Stirring blades hang from a rotating arm in a robot's frying pan. This part is the core of one blade: it joins the arm's steel tab to a soft scraping tip.

Measured down the tab's face from its fold line, in mm:
- The tab is 15 wide and ends at 13. Its bend runs out at 5.2.
- Two 2 mm rivets at 9.5, spaced 7 apart.
- The soft tip is 17 wide and 5 thick and covers everything from 13.5 to 37.7. It must enclose the part fully there, with at least 1 of rubber at the sides and 5 at the end, and must not pull off.

A stalled drive can press 45 N square to the blade at the tip's far end, away from the tab; the part must spring back. It works in hot oil, salt and vinegar. Yearly quantity: 2,400.

The load pulls the strip off the tab, so the worst bending is at the rivets: 45 × 28.2 = 1270 N mm. Less its two rivet holes, a strip 14 × 1.2 mm has a section modulus of 2.35 mm³ there, so it sees about 540 MPa. Soft stainless would take a set at that stress. Hard-rolled 301 spring strip stays elastic and resists salt and vinegar.

The strip starts at 5.5, just clear of the tab's bend, and ends at 31, which leaves 6.7 mm of rubber below it. Its width of 14 mm leaves 1.5 mm of rubber at each side. The lower corners are rounded at 6.5 mm, so no sharp corner cuts into the tip.

A 4.5 mm hole at 22 lets the rubber run through and lock itself. The section left there sees about 310 MPa, less than at the rivets. Two 2.1 mm holes take the rivets. The blank stays flat, so laser cutting and deburring are all it needs. A burr left on would start tears in the rubber, and could cut a hand that washes the blade.

The model, in CadQuery:

```python
"""Blade. Spring strip, which gives and comes back when it meets a bone."""

import cadquery as cq

THIN = 1.2
BLADE_W = 15
BLADE_SPAN = (5.5, 31)
BLADE_RIVETS = [(-3.5, -9.5), (3.5, -9.5)]
BLADE_KEY = (0, -22)


def tongue(width, span, r):
    return (
        cq.Workplane("XY", origin=(0, -span[1], 0))
        .box(width, span[1] - span[0], THIN, centered=(True, False, False))
        .edges("|Z and >Y").fillet(r)
        .edges("|Z and <Y").fillet(width / 2 - 0.5)
    )


rivets = cq.Workplane("XY").pushPoints(BLADE_RIVETS).circle(2.1 / 2).extrude(THIN)
key = cq.Workplane("XY").center(*BLADE_KEY).circle(4.5 / 2).extrude(THIN)  # the silicone locks through it

result = tongue(BLADE_W - 1, BLADE_SPAN, 1).cut(rivets).cut(key)
```
